A thin folded aluminium float needs a cross wall at mid-length that holds its sides to shape while the ends are welded on and while buoyancy foam is poured. Two are needed a year.

- Measured outside, from the centreline and the underside, the float is 62 mm wide at the bottom, widens evenly to 116 mm at 75 mm up, and stays upright to 119 mm.
- Its sheet is 0.76 mm, with 1.2 mm inner bend radii. Flanges 12 mm wide turn inward at the top.
- The wall goes in from an open end, under the flanges, and must slide without forcing before it is welded.
- Foam resin must run freely past it, along the floor as well as higher up, and set as one block. An opening of at least 70 mm is wanted.
- Once foamed in, it is sealed from water and carries little.

The wall works only until the foam has set, so it can be as thin as the float itself. I cut it by laser from the same 0.76 mm 5052, which welds to the skin without burning one side through. It needs no bends.

Its outline follows the float's inner face with 0.1 mm of play all round, close enough to weld. Folding can miss by a few tenths of a millimetre, more than this play, so I try each wall in its float first, file its edge where it binds, and clamp the sides to it for the weld.

A round opening of 84 mm lets the resin pass and locks the two foam halves together. It leaves a rim of about 8 mm at the narrowest place, against the sloping sides. At each bottom corner a cut-out of 8 mm radius clears the skin's bend and lets resin run along the floor.

The part in FreeCAD (millimetres):

```python
"""Bulkhead, drawn flat: x runs across from the centreline and y up, with the float's underside at y = 70."""

import FreeCAD as App
import Part
from FreeCAD import Vector

SIDES = (-1, 1)
DECK_T = 0.76
DECK_Z = 190
SHEER_Z = DECK_Z - DECK_T
HULL_W = 116
CHINE_Z = DECK_Z - 45
BOTTOM_W = 62
BOTTOM_Z = DECK_Z - 120
SHELL_T = 0.76
SHELL_R = 1.2
FLOOR_Z = BOTTOM_Z + SHELL_T
BULKHEAD_GAP = 0.1
LIMBER = 8
BULKHEAD_HOLE = 84
BULKHEAD_HOLE_Z = DECK_Z - 55
HULL_HALF = [(BOTTOM_W / 2, BOTTOM_Z), (HULL_W / 2, CHINE_Z), (HULL_W / 2, SHEER_Z)]


def both_sides(half):
    return [*half, *[(-x, y) for x, y in reversed(half)]]


def hull_prism(height, inset):
    points = [Vector(x, y, 0) for x, y in both_sides(HULL_HALF)]
    section = Part.Face(Part.makePolygon(points + points[:1]))
    prism = section.makeOffset2D(-inset).extrude(Vector(0, 0, height))
    corners = [e for e in prism.Edges if abs(e.CenterOfMass.z - height / 2) < 1e-4]
    return prism.makeFillet(SHELL_R + SHELL_T - inset, corners)


inset = SHELL_T + BULKHEAD_GAP

wall = hull_prism(SHELL_T, inset)
# The foam runs through these holes, and the corner ones clear the shell's bends
for side in SIDES:
    wall = wall.cut(Part.makeCylinder(LIMBER, SHELL_T + 2, Vector(side * (BOTTOM_W / 2 - SHELL_T), FLOOR_Z, -1)))
wall = wall.cut(Part.makeCylinder(BULKHEAD_HOLE / 2, SHELL_T + 2, Vector(0, BULKHEAD_HOLE_Z, -1)))

result = wall
Part.show(result)
```
